- Limits the stroke of a small knife slide at both ends and guides its return spring.
- Datum: the top of a fixed ledge, 8 mm thick, on which the pillar stands. An M3 x 12 screw comes up through the ledge.
- The slide's plate is 4 mm thick with a 5 mm hole for the pillar. Its underside is 36 mm above the datum when raised, and 30 mm when lowered.
- The spring stands on the ledge round the pillar and pushes the plate up; its inside diameter is 7.9 mm.
- Standard M3 washer, 7 mm across, and M3 lock nut are available for the top.
- Loads: 25 N on the lower stop, 3 N on the upper, met at up to 150 mm/s, many times a minute.
- 120 a year.

One turned pillar can do all three jobs, so both stops come from a single piece and only one of its lengths sets the stroke.

The body is 7 mm in diameter and 30 mm high. It guides the spring with 0.45 mm of play all round, and its shoulder is the lower stop: 1 mm wide round the plate's 5 mm hole, 19 mm² in all, so 25 N presses it to only 1.3 MPa.

A 4 mm neck runs on through the plate to 40 mm. Its 10 mm length is the plate's 4 mm plus the 6 mm stroke. The washer rests on the neck's end and is the upper stop, so tightening the nut cannot shorten the stroke. A relief groove between neck and M3 thread lets the nut run right down onto the washer.

The foot has a blind M3 thread, 7 mm deep. Stainless 303 turns cleanly and needs no coat for the spring to rub off.

The part in CadQuery (millimetres):

```python
"""Stop pillar. Guides the lift spring. Its shoulder is the knife's lower stop, and the washer on its neck the upper."""

import cadquery as cq

PITCH = {2: 0.4, 2.5: 0.45, 3: 0.5, 4: 0.7, 5: 0.8, 6: 1.0, 8: 1.25, 16: 2.0}  # ISO 261 coarse
LEAD_IN = 0.5

Z_TRAVEL = 6
HOLDER_Z = 872
HOLDER_H = 30
LIFT_Z = HOLDER_Z + HOLDER_H
LIFT_T = 4
LEDGE_Z = 858
TOOL_LEDGE_T = 8
LEDGE_TOP = LEDGE_Z + TOOL_LEDGE_T
PILLAR_D = 7
PILLAR_NECK_D = 4
PILLAR_THREAD = 3
PILLAR_THREAD_L = 7
PILLAR_RELIEF = (2.3, 1.2)
PILLAR_H, PILLAR_TOP = LIFT_Z - Z_TRAVEL - LEDGE_TOP, LIFT_Z + LIFT_T - LEDGE_TOP

pitch = PITCH[PILLAR_THREAD]
core_depth = PILLAR_THREAD_L + 3 * pitch

pillar = (
    cq.Workplane("XY")
    .circle(PILLAR_D / 2)
    .extrude(PILLAR_H)
    .faces(">Z")
    .workplane()
    .circle(PILLAR_NECK_D / 2)
    .extrude(PILLAR_TOP - PILLAR_H)
    .faces(">Z")
    .workplane()
    .circle(PILLAR_RELIEF[0] / 2)
    .extrude(PILLAR_RELIEF[1])
    .faces(">Z")
    .workplane()
    .circle(PILLAR_THREAD / 2)
    .extrude(PILLAR_THREAD_L - PILLAR_RELIEF[1])
    .faces(">Z")
    .edges()
    .chamfer(LEAD_IN)
)

pillar = (
    pillar.faces("<Z")
    .workplane()
    .hole(PILLAR_THREAD - pitch, core_depth)
    .faces("<Z")
    .workplane()
    .hole(PILLAR_THREAD, PILLAR_THREAD_L)
)

result = pillar
```
